- Takes the tilt servo's torque from its horn up to the camera platform: up to 1.19 N m, plus about half of a 1 kg camera.
- Origin: the tilt axis at the cheek's inner face; y up.
- Horn, against the inner face: a pilot 12.65 mm across and 2.2 mm high; four screw holes for No. 6 on a 19.56 mm circle; thin arms with a small hole in each tip on a 39.5 mm circle, all at 45°. A 1.7 mm screw stands 3.5 mm out of each tip, which must lie flat.
- The horn's centre screw is turned from outside, through the cheek.
- Platform: underside at y = 22.9. It has two slots, 12.8 x 6.45 mm and 6.35 deep, at x = ±16.95, and between them a hole for a No. 4 screw that reaches 7 mm below the underside.
- Quantity: 1,000 a year.

This is a flat link between a round horn and a straight platform edge, so it is a 6.35 mm ABS plate: a disc of R23.3 that flares at 45° to a flat top 46.6 mm wide. The disc leaves 2.7 mm outside the arm-tip screws.

Four 3.57 mm holes fit the No. 6 screws closely, since they carry the torque: 1.19 / (4 x 0.00978) = 30 N each. The 12.7 mm centre hole takes the horn's pilot and lets the screwdriver in. The arm tips get 1.4 mm pilots, 4.2 mm deep, which don't break through the outer face.

At the top, two 12.7 mm tabs fill the platform's slots. A 2.3 mm hole, 8 mm deep, is drilled into the edge between them for the platform's screw. A small notch, drilled with the corner reliefs, marks its place.

CAD program (FreeCAD, mm):

```python
"""Driven cheek. The tilt axis is x = y = 0; the outer face is at z = 0 and the inner face, the brief's datum, at z = PLATE."""

import math
import FreeCAD as App
import Part
from FreeCAD import Vector

PLATE = 6.35
TAB_W = 12.7
TAB_LEAD = 0.3
INNER_R = 1.1  # what the router's cutter leaves in inside corners
RELIEF_D, RELIEF_AT = 1.4, 0.45  # a drilled relief, so far from both walls, clears each corner of a tab joint
LEAD_IN = 0.3  # chamfer on the centre hole, at the inner face
FORMING_PILOT = 2.3
NO6_CLOSE = 3.572
ARM_PILOT, ARM_PILOT_DEPTH = 1.4, 4.2
CHEEK_HOLE_DEPTH = 8
HUB_CIRCLE = 19.56
PILOT_HOLE = 12.7
CHEEK_R, CHEEK_TOP, CHEEK_SHOULDER = 23.3, 22.9, 18.2
LINK_CIRCLE = 39.5


def turned(x, y, angle):
    """A point turned about the origin by an angle in degrees."""
    c, s = math.cos(math.radians(angle)), math.sin(math.radians(angle))
    return (x * c - y * s, x * s + y * c)


def four_on(circle):
    return [turned(circle / 2, 0, 45 + 90 * k) for k in range(4)]


HUB_HOLES = four_on(HUB_CIRCLE)
ARM_HOLES = four_on(LINK_CIRCLE)
CHEEK_NOTCH = (0, CHEEK_TOP)  # marks the platform screw's place in the top edge
CHEEK_RELIEFS = [(i * (CHEEK_R - TAB_W - RELIEF_AT), CHEEK_TOP + RELIEF_AT) for i in (-1, 1)] + [CHEEK_NOTCH]


def holes(points, d):
    """Cutters for through holes."""
    return [Part.makeCylinder(d / 2, PLATE + 2, Vector(x, y, -1)) for x, y in points]


def seat(d):
    """A bore on the plate's axis, with a lead-in."""
    sink = d / 2 + LEAD_IN
    return holes([(0, 0)], d) + [Part.makeCone(0, sink, sink, Vector(0, 0, PLATE - sink))]


def blind_hole(at, along, d, depth):
    """A drilled hole with its 118 degree point; depth is to the end of the full diameter."""
    return [
        Part.makeCylinder(d / 2, depth, at, along),
        Part.makeCone(d / 2, 0, 0.3 * d, at + along * depth, along),
    ]


def tab_lead_in(end):
    """A wedge that chamfers the upper edge of the tabs that end at this y."""
    x = -CHEEK_R - 1
    wedge = Part.makePolygon([
        Vector(x, end - 2 * TAB_LEAD, PLATE + TAB_LEAD),
        Vector(x, end + TAB_LEAD, PLATE - 2 * TAB_LEAD),
        Vector(x, end + TAB_LEAD, PLATE + TAB_LEAD),
        Vector(x, end - 2 * TAB_LEAD, PLATE + TAB_LEAD),
    ])
    return Part.Face(wedge).extrude(Vector(-2 * x, 0, 0))


def cheek_outline():
    """A disc that flares at 45 degrees to a flat top with two tabs."""
    waist = CHEEK_R - CHEEK_SHOULDER
    # where the flare leaves the disc
    flare_x = (waist + math.sqrt(2 * CHEEK_R**2 - waist**2)) / 2
    tab_in, tab_end = CHEEK_R - TAB_W, CHEEK_TOP + PLATE
    right = [
        (flare_x, flare_x - waist),
        (CHEEK_R, CHEEK_SHOULDER),
        (CHEEK_R, tab_end - TAB_LEAD),
        (CHEEK_R - TAB_LEAD, tab_end),
        (tab_in + TAB_LEAD, tab_end),
        (tab_in, tab_end - TAB_LEAD),
        (tab_in, CHEEK_TOP),
    ]
    left = [(-x, y) for x, y in reversed(right)]
    points = [Vector(x, y, 0) for x, y in right + left]
    disc = Part.Arc(points[-1], Vector(0, -CHEEK_R, 0), points[0]).toShape()
    return Part.Face(Part.Wire(Part.makePolygon(points).Edges + [disc]))


def cheek_blank():
    """The plate with its tabs, corner reliefs, notch and edge hole, drawn with the smooth inner face up."""
    blank = cheek_outline().extrude(Vector(0, 0, PLATE))
    corners = []
    for e in blank.Edges:
        c = e.CenterOfMass
        upright = e.BoundBox.ZLength > PLATE / 2
        if upright and abs(math.hypot(c.x, c.y) - CHEEK_R) < 0.01 and 0 < c.y < CHEEK_SHOULDER:
            corners.append(e)
    blank = blank.makeFillet(INNER_R, corners)
    blank = blank.cut(tab_lead_in(CHEEK_TOP + PLATE))
    blank = blank.cut(holes(CHEEK_RELIEFS, RELIEF_D))
    return blank.cut(blind_hole(Vector(0, CHEEK_TOP, PLATE / 2), Vector(0, -1, 0), FORMING_PILOT, CHEEK_HOLE_DEPTH))


cutters = seat(PILOT_HOLE) + holes(HUB_HOLES, NO6_CLOSE)
for x, y in ARM_HOLES:
    cutters += blind_hole(Vector(x, y, PLATE), Vector(0, 0, -1), ARM_PILOT, ARM_PILOT_DEPTH)

result = cheek_blank().cut(cutters).removeSplitter()
Part.show(result)
```
